Design the front wall of a shallow filter tray, 380 mm square outside; the same piece serves at the rear. Datum: the wall's outer face, its underside, and mid-length.

- End walls stand at x = ±190. Their flanges lie inside this wall, with 4.2 mm holes at x = ±182, 17 and 41 mm up. Their inward ledges are 20 mm wide and cut at 45° from the corner.
- The tray stands on 15 mm tape round a 340 mm square opening.
- The filter and its screen rest on the tray's bottom edge and press down with 0.6 N/mm, 14 mm in from the outer face.
- The fan case's underside comes to 50 mm and must not touch. Its guide tabs come within 1.5 mm of the outer face and need 0.4 mm of play.

Filtered air touches the wall, and it is wiped with isopropanol. No coating. 4,000 a year.

The wall has to carry the filter, seal on the tape and leave room for the case's tabs. An L does all three: an upright 49.5 mm high, which stops 0.5 mm short of the case, and a 20 mm ledge that reaches the edge of the hood's opening.

The tabs settle the thickness. At 1 mm they keep 0.5 mm of play; 1.2 mm would leave only 0.3. The ledge can bear it: 0.6 N/mm at 13.5 mm from the wall's middle gives 6 × 8.1 / 1² = 49 MPa.

I use bare 304, laser cut and folded once with a 1 mm inside radius. The ledge's outer 2 mm is bend, so 18 mm lies flat, enough for the tape. Its ends are mitred and set back 0.3 mm along the wall, so that the end walls' ledges never hold the corner open. Four 4.2 mm holes match the flanges. The piece is symmetrical about mid-length, so it fits front and rear.

The model, in CadQuery:

```python
"""Tray side."""

import cadquery as cq

SIDE = 380
TRAY_H = 49.5
HALF = SIDE / 2
SHEET = 1
BEND = 2 * SHEET
LEDGE = 20
MITRE_GAP = 0.3
RIVET_HOLE = 4.2
RIVET_EDGE = 8
RIVET_X = HALF - RIVET_EDGE
TRAY_RIVETS = (17, 41)
BOTH = (1, -1)

side = (
    cq.Workplane("YZ")
    .moveTo(-LEDGE, 0)
    .lineTo(-BEND, 0)
    .tangentArcPoint((0, BEND), relative=False)
    .lineTo(0, TRAY_H)
    .lineTo(-SHEET, TRAY_H)
    .lineTo(-SHEET, BEND)
    .tangentArcPoint((-BEND, SHEET), relative=False)
    .lineTo(-LEDGE, SHEET)
    .close()
    .extrude(HALF, both=True)
)

mitre = (
    cq.Workplane("XY")
    .polyline([
        (HALF - LEDGE - MITRE_GAP, -LEDGE),
        (HALF, -LEDGE),
        (HALF, -BEND),
        (HALF - BEND - MITRE_GAP, -BEND),
    ])
    .close()
    .extrude(SHEET, both=True)
)
side = side.cut(mitre).cut(mitre.mirror("YZ"))

rivets = (
    cq.Workplane("XZ")
    .pushPoints([(s * RIVET_X, z) for s in BOTH for z in TRAY_RIVETS])
    .circle(RIVET_HOLE / 2)
    .extrude(2 * SHEET, both=True)
)

result = side.cut(rivets)
```
